Between the two tiers of a photo booth's cabinet lies a floor for the printer. It rides in vans, so allow for three times the printer's weight.

Positions in mm from the cabinet's middle, x to the right, y rearward:
- Lower walls: outer faces 308 apart, with top flanges reaching 28 inward. Upper walls stand on top, 302 over their outsides. M5 screws join both tiers at (±137, ±60).
- End panels: inner faces at y ±138.8.
- Printer: 5.9 kg, 197 wide, 203 deep, middle at (23, 0). A 25 mm webbing strap runs over it and under the floor.
- Leads rise at (−98, 114) and (84, 118), through grommets for 25 mm holes.
- Warm air from below must reach a fan in the upper tier.
- The printer runs on 230 V. The cabinet's panels are earthed through their screwed joints, on seats masked from the paint.

200 a year.

The joint between the tiers already has four screws, so the shelf is simply clamped in it. It needs no brackets, only 6 mm holes that follow the walls' tolerance.

It is 1.2 mm DC01, laser cut. Flat sheet would sag over the 252 mm between the flanges, so the front and rear edges are bent down as 12 mm lips. Three times the printer's weight is 174 N, which bends the shelf with 174 x 252 / 8 = 5.5 N m. The lips alone, about 29 mm³ each, would see 95 MPa. They are 248 long, to drop between the flanges with 2 mm at each end, and stand 2 mm off the end panels.

Two slots, 32 x 5, lie 205 apart, just outside the printer's front and back, so the strap pulls straight down.

Fifteen vent slots, 56 x 4, go on the left, where most of their length is clear of the printer. Powder coat finishes it, except round the four screw holes, which are masked on both faces: bare metal there earths the shelf through the walls.

The model, in CadQuery:

```python
"""Shelf. Clamped between the tiers; top face on z = 0, lips toward +z.
Drawn upside down about the cabinet's middle, so x runs to the left. CAB_Y and the y of SHELF_GROMMETS count from the middle of the booth's deck."""

import cadquery as cq

SKIN_T = 1.2
CLEAR = {3: 3.4, 4: 4.5, 5: 5.5, 6: 6.6, 8: 9}
GROMMET_HOLE = 25
VENT_L, VENT_W, VENT_PITCH = 56, 4, 9
CAB_D, CAB_Y = 280, -68
CAB_FLANGE = 28
SIDE_D = CAB_D - 2 * SKIN_T
LOWER_W = 308
UPPER_W = 302
PANEL_INSET = 14
TIER_BOLT = 60
TIER_X = UPPER_W / 2 - PANEL_INSET
SHELF_LIP, SHELF_D = 12, SIDE_D - 4
SHELF_GROMMETS = [(-98, 46), (84, 50)]
PRINTER_W = 203
PRINTER_X = 23
STRAP_W = 25


def flange(reach, length, height, t):
    """A wall bent up square along the +y edge of a sheet that lies on z = 0, on an inside radius t. Its outside is at y = reach."""
    outer = 2 * t
    bend = reach - outer
    return (
        cq.Workplane("YZ")
        .moveTo(bend - t, 0)
        .lineTo(bend, 0)
        .tangentArcPoint((reach, outer), relative=False)
        .lineTo(reach, height)
        .lineTo(reach - t, height)
        .lineTo(reach - t, outer)
        .tangentArcPoint((bend, t), relative=False)
        .lineTo(bend - t, t)
        .close()
        .extrude(length / 2, both=True)
    )


def vents(x, y, rows):
    """Cutter for a column of vent slots, centred on x, y."""
    return (
        cq.Workplane("XY", origin=(x, y, 0))
        .rarray(VENT_L, VENT_PITCH, 1, rows)
        .slot2D(VENT_L, VENT_W)
        .extrude(SKIN_T)
    )


lip = flange(SHELF_D / 2, LOWER_W - 2 * CAB_FLANGE - 4, SHELF_LIP, SKIN_T)

shelf = (
    cq.Workplane("XY")
    .box(UPPER_W, SHELF_D - 4 * SKIN_T, SKIN_T, centered=(True, True, False))
    .union(lip)
    .union(lip.mirror("XZ"))
    .rarray(2 * TIER_X, 2 * TIER_BOLT, 2, 2)
    .circle((CLEAR[5] + 0.5) / 2)
    .cutBlind(SKIN_T)
    .pushPoints([(-x, y - CAB_Y) for x, y in SHELF_GROMMETS])
    .circle(GROMMET_HOLE / 2)
    .cutBlind(SKIN_T)
    .pushPoints([(-PRINTER_X, s * (PRINTER_W + 2) / 2) for s in (-1, 1)])
    .slot2D(STRAP_W + 7, 5)
    .cutBlind(SKIN_T)
    .cut(vents(88, -20, 15))
)

result = shelf
```
